Design one member to join the front and rear posts of the electronics cabinet. It is used at three post pairs, low and high: six per machine, 72 a year.

The posts stand 1,060 mm apart, face to face, and the narrowest are 50 mm wide. The high members finish level with the posts' tops and carry the roof sheet. The low ones carry the floor, 50 mm above the underside of the posts' lowest rails. On the left side of the cabinet a plate with switchgear hangs against the members' outer faces.

Roof and switchgear plate each have M6 screws 140 mm from both ends of the member. The roof's are on its centre line, the plate's 25 mm below its top.

The heaviest load comes from the supplies in one bay, about 110 kg, whose rear ends hang partly from these members. Take it all on one, at mid-length: 1.1 kN.

Six places with slightly different duties are served by one piece, which keeps a run of 72 a year to one saw stop and one drilling set-up.

It is a 50 × 50 × 6 hollow section in S235, 1,060 mm long, welded between the posts and coated with the rack. At 50 mm it is as wide as the narrowest posts, so roof, floor and switchgear plate find flush faces.

With 1.1 kN in the middle, and the ends counted as free to turn, the stress is 1,100 × 1,060 / 4 / 12,500 = 23 MPa. The sag is 1,100 × 1,060³ / (48 × 210,000 × 313,000) = 0.4 mm, which won't disturb the units.

The wall also serves as the nut. Two M6 holes in the top take the roof and two in one side take the switchgear plate, each with six turns of thread. Both pairs lie 140 mm from the ends. In the places where a pair isn't used, it simply stays empty.

The part in OpenSCAD (millimetres):

```openscad
// Rack tie. Joins a front and a rear post; tapped on top for the roof, and in one side for the gear plate. The floor is welded on.
// Drawn on end: z runs from the rear post to the front one, +y is the top and -x the cabinet's left.

$fn = 96;

FRONT = -590;
BACK = 570;
RACK_TUBE = 50;
RACK_WALL = 6;
TIE_SCREW_Y = [-400, 380];

// The outer corner of a hollow section: cold-formed to EN 10219, or from a wall of 6 hot-finished to EN 10210.
function section_radius(wall) = (wall < 6 ? 2 : 1.5) * wall;

module rounded_rectangle(w, h, r) {
    offset(r = r)
        square([w - 2 * r, h - 2 * r], center = true);
}

module box_section(w, h, wall, length) {
    linear_extrude(length)
        difference() {
            rounded_rectangle(w, h, section_radius(wall));
            rounded_rectangle(w - 2 * wall, h - 2 * wall, section_radius(wall) - wall);
        }
}

// Round holes at those points of the XY plane, from z0 to z1.
module holes(d, z0, z1, at = [[0, 0]]) {
    for (p = at)
        translate([p[0], p[1], z0])
            cylinder(d = d, h = z1 - z0);
}

screws = [for (y = TIE_SCREW_Y) BACK - RACK_TUBE - y];

difference() {
    box_section(RACK_TUBE, RACK_TUBE, RACK_WALL, BACK - FRONT - 2 * RACK_TUBE);

    // through the +y wall
    rotate([90, 0, 0])
        holes(6, -RACK_TUBE, 0, [for (z = screws) [0, z]]);

    // through the -x wall
    rotate([90, 0, 90])
        holes(6, -RACK_TUBE, 0, [for (z = screws) [0, z]]);
}
```
